This outer cover closes the rear of a floor scrubber robot and pulls out with the waste tank. Datum: floor under the middle of the drive axle; x across, y rearward, z up.

Continue the front cover's surface: at z 199, 464 wide, rear at y 263, corner radius 133; at z 441, 361 wide, y 235, radius 114. The front cover ends at y 51 at the foot and 46 at the top. A ring above begins at z 433.

The tank takes three M5 screws at (0, 208) and (±80, 196), on seats at z 426. Its lid, 124 across at (−40, 115), rises to z 430 and must stay open to a fan above.

A latch 20 wide stands behind the foot, outside the wall, at the rear middle, up to z 203.5, and holds 200 N. Inside, a rubber strip 100 wide and 5 thick, from z 218 to 234, rests the rear wall against the tank. Two hand plates, 108 wide and 2.5 thick, lie flush on the rear corners from z 388 up, 30° round from the side, each on four 2.2 × 6.5 tapping screws. Fingers hook behind them to lift 120 N in all. 1,500 a year.

A large, visible, tapering cover at 1,500 a year is a moulding. I use ABS with 3 mm walls. The sides lean about 12°, so it leaves the mould upward with ease.

The cover stops at z 432, 1 below the ring, and 1 behind the front cover. Its top turns inward as a flange, narrow at the sides and about 52 deep at the rear, where the three tank screws sit in cups sunk 6 to reach z 426. The rest of the top is open for the lid and fan.

Each rear corner has a seat 2.5 deep for its hand plate. Between two lands a scoop 80 wide lies 17 under the surface at the plate's lower edge and runs out below, so fingers come up behind the plate. The wall follows the scoop inside at about 3 mm, without a thick lump to sink. At the top a plain opening would cut the wall's last 4 away over some 20 at the forward end of each scoop, and leave a feather edge within reach of the fingers; so the opening is drawn round this wall, which stands 3 thick up to z 432.

The plain foot serves as the latch's catch: 200 N over 20 × 4.5 mm is a pressure of 2.2 MPa, which is little. In bending a foot 3 thick would be too weak: the latch pushes about 17 below the rubber strip, and 200 N × 17 mm on a wall 3 thick, spread over about 54, is 42 MPa, where ABS yields at about 40. So the middle 120 of the rear wall is thickened inward to 4.5 from the foot to z 240, and fades out by z 265 and over 15 to each side; that brings it to 19 MPa. This leaves about 3 between wall and tank, too little for a strip 5 thick, so I ask the strip's designer for one 3.5 thick, which is then pressed by 0.5. The plates' small pilot holes point out from the curved corners, so they are drilled in a jig.

The part in build123d (millimetres):

```python
"""Rear shell."""

import functools
import math
from collections import namedtuple
from build123d import *

Plan = namedtuple("Plan", "z half front rear r_front r_rear")  # a rounded outline at one height
WALL = 3
THIN = 2.5
SEAM = 1
SHELL = (Plan(199, 232, -220, 263, 152, 133), Plan(441, 180.5, -187, 235, 106, 114))
SHELL_SEAM_Y = (51, 46)  # foot, top
SHELL_STEP_Y, SHELL_STEP_Z = 94, 204
REAR_SHELL_TOP = 432
GRIP_ANGLE, GRIP_W, GRIP_DEEP = 30, 108, 17
GRIP_Z = (352, 388)  # where the scoop runs out, lower edge of the plate
GRIP_LAND, GRIP_SCREW = 14, 5.5  # beside the scoop; from the edge
FOOT_WALL, FOOT_HALF, FOOT_ROOT, FOOT_Z = 4.5, 60, 80, (240, 265)  # the rear wall's middle is thicker, to bear the latch; it fades out between these heights
CLEAR = {2.2: 2.5, 2.9: 3.2, 3.5: 3.9, 4.2: 4.5, 3: 3.4, 4: 4.5, 5: 5.5, 6: 6.6, 8: 8.4, 10: 10.5}
PILOT = {2.2: 1.7, 2.9: 2.3, 3.5: 2.8, 4.2: 3.3}


def pairs(*points):
    """Each point and its mirror image across the centre line."""
    return [(side * x, *rest) for x, *rest in points for side in (1, -1)]


WASTE = (Plan(204, 159, 33, 255, 16, 84), Plan(423, 159, 33, 229, 16, 116))
DRAWER_OPENING = Plan(0, 171, -50, 184, 50, 56)
DRAWER_SCREWS, SHIM, SHIMS = [(0, 208), *pairs((80, 196))], (10, 5.3, 1), 2  # none to four shims take up the moulded height
RIVET_HEAD = (10, 1)
DRAWER_SEAT_Z = WASTE[1].z + RIVET_HEAD[1] + SHIMS * SHIM[2]
BOTH = (1, -1)
CUT = Mode.SUBTRACT


def tan(degrees):
    return math.tan(math.radians(degrees))


def polar(radius, degrees):
    return radius * math.cos(math.radians(degrees)), radius * math.sin(math.radians(degrees))


def level(z, at=(0, 0)):
    return Plane((*at, z))


def at_height(rows, z):
    a, b = next(((a, b) for a, b in zip(rows, rows[1:]) if z <= b.z), rows[-2:])
    return Plan(*(u + (v - u) * (z - a.z) / (b.z - a.z) for u, v in zip(a, b)))


def inset(plan, by, z=None):
    return Plan(plan.z if z is None else z, plan.half - by, plan.front + by, plan.rear - by, plan.r_front - by, plan.r_rear - by)


def outline(plan):
    z, half, front, rear, r_front, r_rear = plan
    corners = [(half - r_front, front + r_front, r_front, -90), (half - r_rear, rear - r_rear, r_rear, 0), (r_rear - half, rear - r_rear, r_rear, 90), (r_front - half, front + r_front, r_front, 180)]
    arcs = [Edge.make_three_point_arc(*(Vector(x, y, z) + Vector(*polar(r, start + turn)) for turn in (0, 45, 90))) for x, y, r, start in corners]
    return Wire([edge for a, b in zip(arcs, arcs[1:] + arcs[:1]) for edge in (a, Edge.make_line(a @ 1, b @ 0))])


def drawn(face, way, draft=0):
    """A face drawn out along a vector, narrowing by the draft."""
    body = Solid.extrude(face, way)
    if draft:
        sides = [f for f in body.faces() if abs(f.normal_at().dot(way.normalized())) < 0.5]
        body = body.draft(sides, Plane(face.center(), z_dir=way), draft)
    return body


def slab(plan, z0, z1, by=0, draft=0):
    """The outline, set in by so much, from z0 to z1; it narrows toward z1 by the draft."""
    return drawn(Face(outline(inset(plan, by, z0))), Vector(0, 0, z1 - z0), draft)


@functools.cache
def skin(rows, z0, z1, depth=0, blend=0):
    """The body through the rows from z0 to z1, or what lies so deep under its surface. A blend rounds the shoulder at the middle row."""
    def row(z):
        if blend and abs(z - rows[1].z) < blend:
            t = (z - rows[1].z + blend) / (2 * blend)
            return Plan(*((1 - t) ** 2 * a + 2 * t * (1 - t) * b + t * t * c for a, b, c in zip(at_height(rows, rows[1].z - blend), rows[1], at_height(rows, rows[1].z + blend))))
        return at_height(rows, z)

    def under(z):
        here, above = row(z), row(z + 0.01)
        side, front, rear = (depth * math.hypot(1, (above[k] - here[k]) / 0.01) for k in (1, 2, 3))
        return Plan(z, here.half - side, here.front + front, here.rear - rear, here.r_front - depth, here.r_rear - depth)

    steps = 10 if blend else 1
    return Solid.make_loft([outline(under(z0 + (z1 - z0) * k / steps)) for k in range(steps + 1)], not blend)


def on_skin(rows, z, angle, rear=False):
    """The plane that touches a corner at that height, so many degrees round from the side; x runs level and z points out."""
    def point(height):
        plan = at_height(rows, height)
        r = plan.r_rear if rear else plan.r_front
        out, along = polar(r, angle)
        return Vector(plan.half - r + out, plan.rear - r + along if rear else plan.front + r - along, height)

    out = Vector(*polar(1, angle if rear else -angle))
    across = Vector(-out.Y, out.X, 0)
    return Plane(point(z), across, across.cross(point(z + 1) - point(z)))


def other_side(plane):
    flip = lambda v: Vector(-v.X, v.Y, v.Z)
    return Plane(flip(plane.origin), -flip(plane.x_dir), flip(plane.z_dir))


def prism(plane, points, length, both=False, radius=0):
    """A polygon drawn out along the plane's normal."""
    wire = Wire.make_polygon([plane.offset(-length if both else 0).from_local_coords(p) for p in points])
    face = Face(wire).fillet_2d(radius, wire.vertices()) if radius else Face(wire)
    return Solid.extrude(face, plane.z_dir * length * (2 if both else 1))


def pins(plane, points, d, length, draft=0):
    """Round pins that stand on the plane (or hang from it, if the length is negative) and narrow by the draft."""
    seats = [Plane(plane.from_local_coords(p[:2]), z_dir=plane.z_dir * math.copysign(1, length)) for p in points]
    return [Solid.make_cone(d / 2, d / 2 - abs(length) * tan(draft), abs(length), s) if draft else Solid.make_cylinder(d / 2, abs(length), s) for s in seats]


def holes(plane, points, d, depth, draft=0):
    add(pins(plane, points, d, depth, draft), mode=CUT)


def rounded(body, end, radius=WALL / 2):
    """The body with the edges round its foot (end 0) or its top (-1) rounded."""
    return body.fillet(radius, body.edges().group_by(Axis.Z)[end])


def cups(z, points, deep, screw, floor=THIN):
    """Sunk screw seats in a moulded wall whose face lies at z; they reach so deep (upward, if positive)."""
    add(pins(level(z), points, 2 * screw + 5.5, deep, 2))
    holes(level(z), points, 2 * screw + 1, deep - math.copysign(floor, deep), 2)
    holes(level(z), points, CLEAR[screw], deep)


def behind_seam(grow=0):
    (foot, top), low, high = SHELL_SEAM_Y, SHELL[0].z - 1, SHELL[1].z + 1
    return prism(Plane.YZ, [(foot + grow, low), (400, low), (400, high), (top + grow, high)], 300, both=True)


def grip_plane():
    """Upright, on the rear corner, at the plate's lower edge."""
    corner = on_skin(SHELL, GRIP_Z[1], GRIP_ANGLE, rear=True)
    return Plane(corner.origin, corner.x_dir, (corner.z_dir.X, corner.z_dir.Y, 0))


def grip_zone(width, low):
    high, lean = SHELL[1].z - GRIP_Z[1], tan(2)
    return prism(grip_plane().offset(-60), [(-width / 2 - low * lean, low), (width / 2 + low * lean, low), (width / 2 + high * lean, high), (-width / 2 - high * lean, high)], 90)


def grip_dents(grow=0):
    """The plate's seat and the scoop behind it, on both rear corners."""
    low, top = GRIP_Z[0] - 4, SHELL[1].z + 2
    scoop = (inset(at_height(SHELL, low), -2), inset(at_height(SHELL, GRIP_Z[1]), GRIP_DEEP), inset(at_height(SHELL, top), GRIP_DEEP - 6))
    back = Solid.make_loft([outline(inset(plan, grow * k)) for plan, k in zip(scoop, (1.2, 1.1, 1))], True)
    hollow = grip_zone(GRIP_W - 2 * GRIP_LAND + 2 * grow, low - GRIP_Z[1] + 0.5).cut(back)
    corners = [edge for face in hollow.faces() if face.geom_type != GeomType.PLANE for edge in face.edges() if abs((edge % 0.5).Z) > 0.5]
    dent = hollow.fillet(WALL / 2 + grow, corners).fuse(grip_zone(GRIP_W + 2 * grow, -grow).cut(skin(SHELL, low, top, THIN + grow)))
    return [dent, dent.mirror(Plane.YZ)]


def grip_screw_planes():
    spread = lambda z: math.degrees(math.asin((GRIP_W / 2 - GRIP_SCREW + (z - GRIP_Z[1]) * tan(2)) / at_height(SHELL, z).r_rear))
    return [on_skin(SHELL, z, GRIP_ANGLE + side * spread(z), rear=True) for side in BOTH for z in (GRIP_Z[1] + 11, REAR_SHELL_TOP - 10)]


def latch_pad():
    """What thickens the middle of the rear wall from its foot; it fades out upward and to its sides."""
    def section(z, deep):
        rear = at_height(SHELL, z).rear
        return Wire.make_polygon([(-FOOT_HALF, rear - deep, z), (FOOT_HALF, rear - deep, z), (FOOT_ROOT, rear - THIN, z), (-FOOT_ROOT, rear - THIN, z)])

    full, end = FOOT_Z
    return Solid.make_loft([section(SHELL[0].z - 2, FOOT_WALL), section(full, FOOT_WALL), section(end, WALL)], True)


def shell_step():
    return prism(Plane.YZ, [(0, SHELL[0].z - 1), (SHELL_STEP_Y + 2, SHELL[0].z - 1), (SHELL_STEP_Y, SHELL_STEP_Z), (0, SHELL_STEP_Z)], 300, both=True)


drilled = True

top = at_height(SHELL, REAR_SHELL_TOP)
with BuildPart() as shell:
    add(skin(SHELL, SHELL[0].z, top.z))
    add(grip_dents(), mode=CUT)
    room = rounded(skin(SHELL, SHELL[0].z - 1, top.z - WALL, WALL), -1).fuse(slab(DRAWER_OPENING, top.z - WALL - 1, top.z + 1))  # with the opening in the top
    add(room.cut(*grip_dents(WALL), latch_pad()), mode=CUT)  # room and opening both pass round the scoops' walls
    add(behind_seam(SEAM), mode=Mode.INTERSECT)
    add(shell_step(), mode=CUT)
    cups(top.z, DRAWER_SCREWS, DRAWER_SEAT_Z - top.z, 5, WALL)
    if drilled:
        add([pin for left in grip_screw_planes() for plane in (left, other_side(left)) for pin in pins(plane, [(0, 0)], PILOT[2.2], -THIN - WALL - 1)], mode=CUT)

result = shell.part
```
